- Short rail over a cabinet door, glued between two upright stiles of a face frame.
- The stiles are 18 mm thick with edges 336 mm apart. Their tops are flush with the underside of the cabinet's top board, and this rail's must be too.
- The shut door hangs 4 mm in front of the frame. Its upper edge is 21 mm below the top board, and no gap may show above it.
- The rail passes an estimated 25 N of shear from one stile to the other when a television stands on the cabinet.
- Two per cabinet: 800 a year, painted, for living rooms.

The rail has to reach well behind the door's upper edge and still hold two dowels at each end. A height of 40 mm does both: 21 mm show above the door and 19 mm lie behind it.

It is a strip of 18 mm MDF, flush with the stiles and cut to 336 mm, with its long edges eased by 1 mm so that paint holds on them.

Each end has two 6 mm dowel holes, 20 mm apart and 21 deep, so the joint resists turning as well as shear. The dowels are a third of the thickness. Bending is small: 25 x 168/(18 x 40²/6) ≈ 0.9 MPa.

The model, in CadQuery:

```python
"""Head rail."""

import cadquery as cq

FRAME = 18
EASE = 1  # the rail's long edges are rounded
DOWEL_D, DOWEL_L, DOWEL_IN = 6, 30, 10  # DOWEL_IN goes into the stile, the rest into the rail
DOOR_W = 360
HEAD_H = 40
OVERLAY = 12
OPENING = DOOR_W - 2 * OVERLAY
BOTH = (-1, 1)


def edge_dowels(board, end, points):
    return (
        board.faces(end)
        .workplane(centerOption="CenterOfBoundBox")
        .pushPoints(points)
        .hole(DOWEL_D, DOWEL_L - DOWEL_IN + 1)
    )


def eased(length, depth, height, along):
    """A board on its lower front edge, with its four long edges rounded."""
    return (
        cq.Workplane("XY")
        .box(length, depth, height, centered=(True, False, False))
        .edges(along)
        .fillet(EASE)
    )


def pair(middle, width):
    """The two dowels across a frame joint."""
    return [middle + s * width / 4 for s in BOTH]


length = OPENING
height = HEAD_H

rail = eased(length, FRAME, height, "|X")
for end in ("<X", ">X"):
    rail = edge_dowels(rail, end, [(0, z) for z in pair(0, height)])

result = rail
```
